Please design the connecting flange for the ends of a small stainless steel valve. We need 10,000 a year, two per valve.

Take the sealing face as datum. The pipe's flange is EN 1092-1, DN15 PN25, so yours must be 95 mm across and 16 mm thick, with a 45 mm raised face 2 mm high, finely grooved for a flat gasket. Four 14 mm holes for M12 bolts sit on a 65 mm circle, 45° off the valve's upright plane.

The valve body is cast 316L. Its end is a plain tube, 23 mm outside and 18 mm inside, and starts 23 mm behind the datum. The joint there must be permanent and as strong as the tube. The line carries water, steam or oil at up to 16 bar and 160 °C, and is proof-tested at 24 bar.

The standard fixes the front, so the choices lie in the back and in how the blank is made. The flange is 316L, like the body, because the two are butt-welded and the low carbon keeps the seam resistant to corrosion.

A 95 mm plate with a 23 mm neck would waste much bar, and 10,000 a year carries a die. So the blank is forged, then turned and drilled.

Behind the plate a 33 mm hub with a 3 mm fillet tapers to the neck, which spreads the bending from the bolts. The last 1 mm is straight, 23 mm outside and 18 mm inside, so both sides of the seam have 2.5 mm of wall and melt alike. At 24 bar that wall sees 2.4 × 9 / 2.5 = 9 MPa.

The raised face has 16 grooves, 0.8 mm apart and 0.05 mm deep, to grip the gasket. The bolt holes are chamfered by 0.5 mm at the back.

CAD program (CadQuery, mm):

```python
"""Flange."""

import cadquery as cq

EDGE = 0.5
PIPE_BORE = 18
PIPE_D = 23
FLANGE_D, FLANGE_T, FLANGE_L, FLANGE_EDGE = 95, 16, 23, 1
FACE_D, FACE_H, HUB_D, HUB_R = 45, 2, 33, 3
BOLT_CIRCLE, BOLT_HOLE, BOLTS = 65, 14, 4
SERRATIONS, SERRATION_PITCH, SERRATION_DEEP = 16, 0.8, 0.05

FLANGE_FACE = [(PIPE_BORE / 2 + (i + 1) * SERRATION_PITCH / 2, i % 2 * SERRATION_DEEP) for i in range(2 * SERRATIONS + 1)]
FLANGE_FRONT = [(FACE_D / 2, 0), (FACE_D / 2 + 1.2, FACE_H), (FLANGE_D / 2 - FLANGE_EDGE, FACE_H), (FLANGE_D / 2, FACE_H + FLANGE_EDGE)]
FLANGE_BACK = [(FLANGE_D / 2, FLANGE_T - FLANGE_EDGE), (FLANGE_D / 2 - FLANGE_EDGE, FLANGE_T), (HUB_D / 2, FLANGE_T),
               (PIPE_D / 2, FLANGE_L - 1), (PIPE_D / 2, FLANGE_L)]

flange = (
    cq.Workplane("XZ")
    .polyline([(PIPE_BORE / 2, 0), *FLANGE_FACE, *FLANGE_FRONT, *FLANGE_BACK, (PIPE_BORE / 2, FLANGE_L)])
    .close()
    .revolve(360, (0, 0, 0), (0, 1, 0))
)

# the root of the hub
flange = flange.edges("%CIRCLE").filter(lambda e: abs(e.radius() - HUB_D / 2) < 1e-3).fillet(HUB_R)

result = (
    flange.copyWorkplane(cq.Workplane("XY", origin=(0, 0, FLANGE_T)))
    .polarArray(BOLT_CIRCLE / 2, 180 / BOLTS, 360, BOLTS)
    .cskHole(BOLT_HOLE, BOLT_HOLE + 2 * EDGE, 90)
)
```
